Please design the sheet that clamps a heater pack under a hotplate and carries the plate on its posts. All positions are from the plate's axis.

Above, M3 screws pull it toward six bosses at radius 58.5 mm, at 30° and every 60° on; a 0.4 mm insulating sheet lies between. Below, it stands on three tubular posts, 6.5 mm across, with M4 studs inside, at radius 48 mm and 30°, 150° and 270°. One post may take 119 N, coming from the boss beside it.

An earth boss 8 mm wide passes at 0°, from radius 54.5 mm outward. Ceramic tubes of 7 mm pass at x = -46.5, y = ±5.5, and sensor leads through a 6 mm hole in the insulating sheet at x = 43. The plate's skirt has a 129 mm bore.

A stirring magnet turns 4 mm below the insulating sheet, its screw head 0.1 mm closer, and its field must pass. The hotplate above, in aluminium, reaches 340 °C; this sheet runs some 100 K cooler. Our largest press is 100 tonnes. Yearly need: 10,000.

The magnet's field has to pass, and a good conductor would brake the magnet with eddy currents. Stainless 304 is non-magnetic and has over ten times the resistivity of aluminium.

Boss and post are 10.5 mm apart, or 7.25 mm from the post's edge. On a strip 20 mm wide and 2 mm thick, 119 N gives 6 × 119 × 7.25 / (20 × 2²) = 65 MPa. The 2 mm sheet leaves 1.9 mm to the magnet's screw head.

It is pierced and blanked in one stroke. With 595 mm of edge at 500 MPa that takes 61 tonnes.

The disc is 127 mm across, for 1 mm of play in the skirt. The screw holes are 3.8 mm, since the plate grows about 0.2 mm more than this sheet. Three 4 mm holes take clinched studs. The lead hole is 8 mm, so the insulating sheet overhangs it by 1 mm and keeps the leads off the sheared edge.

The model, in CadQuery:

```python
"""Backing plate. The mica overhangs its hole for the sensors' leads, and keeps them from the sheared edge."""

import math
import cadquery as cq

BACKING_D = 127
POST_R, POSTS, BOSS_R, CLAMPS, EARTH = 48, (30, 150, 270), 58.5, (30, 90, 150, 210, 270, 330), (0,)  # radii and angles
BACKING_T = 2
NOTCH_W = 9
LEADS_X = 43
LEADS_D = 6
TUBES = [(-46.5, -5.5), (-46.5, 5.5)]
TUBE_D = 7


def ring(angles, r):
    return [(r * math.cos(math.radians(a)), r * math.sin(math.radians(a))) for a in angles]


BACKING_HOLES = [(TUBES, TUBE_D + 0.5), (ring(CLAMPS, BOSS_R), 3.8)]  # the screws have room for the plate to grow 0.2
d = BACKING_D
thickness = BACKING_T
notches = EARTH
holes = [*BACKING_HOLES, (ring(POSTS, POST_R), 4), ([(LEADS_X, 0)], LEADS_D + 2)]

disc = cq.Workplane("XY").circle(d / 2).extrude(thickness)
notch = cq.Workplane("XY").center(BOSS_R + 5, 0).slot2D(10 + NOTCH_W, NOTCH_W).extrude(thickness)
for a in notches:
    disc = disc.cut(notch.rotate((0, 0, 0), (0, 0, 1), a))
disc = disc.edges("|Z").filter(lambda e: math.hypot(e.Center().x, e.Center().y) > d / 2 - 0.01).fillet(1)
for places, hole in holes:
    disc = disc.cut(cq.Workplane("XY").pushPoints(places).circle(hole / 2).extrude(thickness))

result = disc
```
